When a vacuum valve's carriage folds, two of these links push the gate's pin toward the seat, swinging from 40° to 51° from the direction of travel. Each joins a lower pivot to the gate's pin, 11 mm apart with the play taken up in compression, on hard-coated 3.96 mm pins, and has 3.2 mm of room between a carriage ear and a clip; the case wall is 4.4 mm from the lower pivot's centre, and the gate's back is 4.2 mm from the centre of its pin. Each carries 360 N in compression when shut (450 N of push / cos 51° / 2), runs without grease for 100,000 cycles and is baked at 150 °C, and 800 are needed a year.

Little room and a modest load shape this link. Its ends are round and 7.8 mm wide, so they reach 3.9 mm from each pin's centre. That leaves 0.5 mm to the case wall at the lower pivot and 0.3 mm to the gate's back at the other end, whatever the angle.

At 3 mm thick it keeps 0.2 mm of side play between ear and clip. The weakest section, beside a hole, is (7.8 − 4) × 3 = 11.4 mm², so 360 N gives 32 MPa. Plain 304 carries that easily, and the coating it needs to run dry is already on the pins.

One thickness and a simple outline suit laser cutting from sheet, followed by reaming both holes to 4 mm. I place the holes 11.04 mm apart. Compression takes up 0.02 mm of play at each end, so the pins work at 11 mm and the gate loses no travel.

The part in OpenSCAD (millimetres):

```openscad
// Toggle link.

$fn = 96;

PLAY = 0.04;
SIDE = 0.1;
PIN_D = 4;
TOGGLE_L = 11;
LINK_W = 8;
THIN = 3;
BEAR = PLAY / 2;                        // eyes lie this much further out, so that play costs no squeeze
TOGGLE_HOLES = [-BEAR, TOGGLE_L + BEAR];
holes = TOGGLE_HOLES;
width = LINK_W - 2 * SIDE;
thickness = THIN;

linear_extrude(height = thickness, center = true)
    difference() {
        hull()
            for (x = holes)
                translate([x, 0])
                    circle(d = width);
        for (x = holes)
            translate([x, 0])
                circle(d = PIN_D);
    }
```
